The outer part of a butterfly valve's disc shuts a rubber seat of 150 mm bore, with flat rubber pads 71 mm above and below the pipe's axis, against 10 bar (17.7 kN) from either side. It encloses a given core of glass-filled polypropylene and must fuse to it: a 28 mm square tube along the stem with fins out to 21 mm radius, a 3 mm plate 138 mm across with eight 5 mm through holes, and three cross ribs 3.5 mm wide at 0 and ±32 mm height. When it turns, the disc must pass into a pipe of 140 mm bore that starts 35 mm from the stem's axis. It stays in chlorinated water; 8,000 a year.

The core settles the material: the same 30% glass-filled polypropylene, injection moulded over it, so that both melt together. The skin is 3 mm on each side of the plate, which makes a 9 mm web, and it runs through the eight holes and ties its two sides together.

The rim's radius is 76.3 mm, 1.3 mm over the seat; shrinkage takes about 0.3 mm. The edge is rounded over 5 mm and bevelled up to a 14 mm rim, so it slides into the rubber without cutting. At 35 mm from the stem the disc's chord is 2 × √(76.3² − 35²) = 136 mm, which passes the 140 mm pipe with 2 mm to spare on each side. Flat hub ends at 72 mm press 1 mm into the pads.

Pressure bends each wing with 112 N m at the edge of the 48 mm tube. Three ribs, 9 mm wide and about 36 mm deep there, carry it at about 19 MPa. A round badge on each face takes the gate at the rear, away from the sealing edge.

The model, in CadQuery:

```python
"""Disc."""

import cadquery as cq
from math import cos, radians, sin, tan

DRAFT, RIB_DRAFT = 1, 0.6
BORE_R = 75
PAD_Z = 71
DISC_EDGE, DISC_RIM, DISC_WEB, FIELD_R, TUBE_R = 5, 14, 9, 59, 24
DISC_RIB, DISC_RIB_PITCH, DISC_RIB_X, DISC_RIB_CROWN = 9, 32, 10, 1.5
BADGE_D, BADGE_LINE, BADGE_H = 21, 1.5, 0.5
RIM_SQUEEZE, HUB_SQUEEZE = 1.3, 1  # the core holds the shell near the mould's size; shrinkage takes 0.3 off the rim
SHELL = 3
CORE_R = 69
CORE_AF = 28
CORE_RIB = 3.5
GATE_PAD = 5
FIN_Z = (8, 16, 24, DISC_RIB_PITCH, 41, 50, 59, 67)
KEY_D, KEY_R, KEY_ANGLES = 5, 52, (18, 55)  # holes that tie the shell's two sides together
DISC_R, DISC_Z = BORE_R + RIM_SQUEEZE, PAD_Z + HUB_SQUEEZE


def polar(r, angle):
    return r * cos(radians(angle)), r * sin(radians(angle))


def lean(height, angle=DRAFT):
    return height * tan(radians(angle))


def disc_ribs(width, shell=0):
    """Three cross ribs that fall from the tube to the rim."""
    root = (TUBE_R ** 2 - DISC_RIB_X ** 2) ** 0.5 - 0.5 - shell
    foot = DISC_RIM / 2 - 1 - shell
    field = cq.Workplane("XZ").circle(FIELD_R + 1.5).extrude(TUBE_R, taper=RIB_DRAFT)
    ribs = cq.Workplane("XY")
    for z in (-DISC_RIB_PITCH, 0, DISC_RIB_PITCH):
        end = ((FIELD_R + 2) ** 2 - max(abs(z) - DISC_RIB / 2, 0) ** 2) ** 0.5
        crown = (
            cq.Workplane("XY", origin=(0, 0, -DISC_R))
            .moveTo(end, foot)
            .sagittaArc((DISC_RIB_X, root), -DISC_RIB_CROWN)
            .lineTo(-DISC_RIB_X, root)
            .sagittaArc((-end, foot), -DISC_RIB_CROWN)
            .lineTo(-end, -foot)
            .sagittaArc((-DISC_RIB_X, -root), -DISC_RIB_CROWN)
            .lineTo(DISC_RIB_X, -root)
            .sagittaArc((end, -foot), -DISC_RIB_CROWN)
            .close()
            .extrude(2 * DISC_R)
        )
        rib = (
            cq.Workplane("XZ", origin=(0, 0, z))
            .rect(2 * DISC_R, width)
            .extrude(TUBE_R, taper=RIB_DRAFT)
            .intersect(field)
            .intersect(crown)
            .mirror("XZ", union=True)
        )
        ribs = ribs.union(rib)
    return ribs


def disc_form():
    # bevelled rim with a rounded sealing edge, round a sunken field
    disc = (
        cq.Workplane("XY")
        .moveTo(0, -DISC_WEB / 2)
        .lineTo(FIELD_R - 1, -DISC_WEB / 2)
        .lineTo(FIELD_R + 1, -DISC_RIM / 2)
        .lineTo(DISC_R - DISC_EDGE / 2, -DISC_EDGE / 2)
        .threePointArc((DISC_R, 0), (DISC_R - DISC_EDGE / 2, DISC_EDGE / 2))
        .lineTo(FIELD_R + 1, DISC_RIM / 2)
        .lineTo(FIELD_R - 1, DISC_WEB / 2)
        .lineTo(0, DISC_WEB / 2)
        .close()
        .revolve(360, (0, 0, 0), (0, 1, 0))
        .union(cq.Workplane("XY").cylinder(2 * DISC_R, TUBE_R))
        .intersect(cq.Workplane("XY").box(3 * DISC_R, 3 * TUBE_R, 2 * DISC_Z))
        .union(disc_ribs(DISC_RIB))
    )

    # round badge on each side of the tube
    outer = BADGE_D / 2 + lean(TUBE_R)
    inner = BADGE_D / 2 - BADGE_LINE - lean(TUBE_R)
    height = TUBE_R + 1
    badge = (
        cq.Workplane("XY")
        .polyline([
            (inner, 0),
            (outer, 0),
            (outer - lean(height), height),
            (inner + lean(height), height),
        ])
        .close()
        .revolve(360, (0, 0, 0), (0, 1, 0))
        .intersect(cq.Workplane("XY").cylinder(2 * BADGE_D, TUBE_R + BADGE_H))
        .mirror("XZ", union=True)
    )

    # the gate's pad, in the rear badge
    pad = cq.Workplane("XZ", origin=(0, TUBE_R + BADGE_H, 0)).circle(GATE_PAD / 2).extrude(2)
    return disc.union(badge).union(pad)


def disc_core_form():
    """A square tube with fins, a plate and three ribs"""
    fins = (
        cq.Workplane("XZ")
        .pushPoints([(0, 0)] + [(0, side * z) for z in FIN_Z for side in (-1, 1)])
        .rect(2 * TUBE_R, CORE_RIB)
        .extrude(TUBE_R, taper=RIB_DRAFT)
        .intersect(cq.Workplane("XY").cylinder(2 * DISC_R, TUBE_R - SHELL))
    )
    tube = cq.Workplane("XZ").rect(CORE_AF, 2 * DISC_R).extrude(CORE_AF / 2, taper=RIB_DRAFT)
    plate = (
        cq.Workplane("XZ")
        .circle(CORE_R)
        .pushPoints([polar(KEY_R, turn + side * a) for a in KEY_ANGLES for side in (-1, 1) for turn in (0, 180)])
        .circle(KEY_D / 2)
        .extrude(DISC_WEB / 2 - SHELL)
    )
    return (
        fins.union(tube)
        .union(plate)
        .mirror("XZ", union=True)
        .union(disc_ribs(CORE_RIB, SHELL))
        .intersect(cq.Workplane("XY").box(3 * DISC_R, 3 * TUBE_R, 2 * DISC_Z))
    )


result = disc_form().cut(disc_core_form())
```
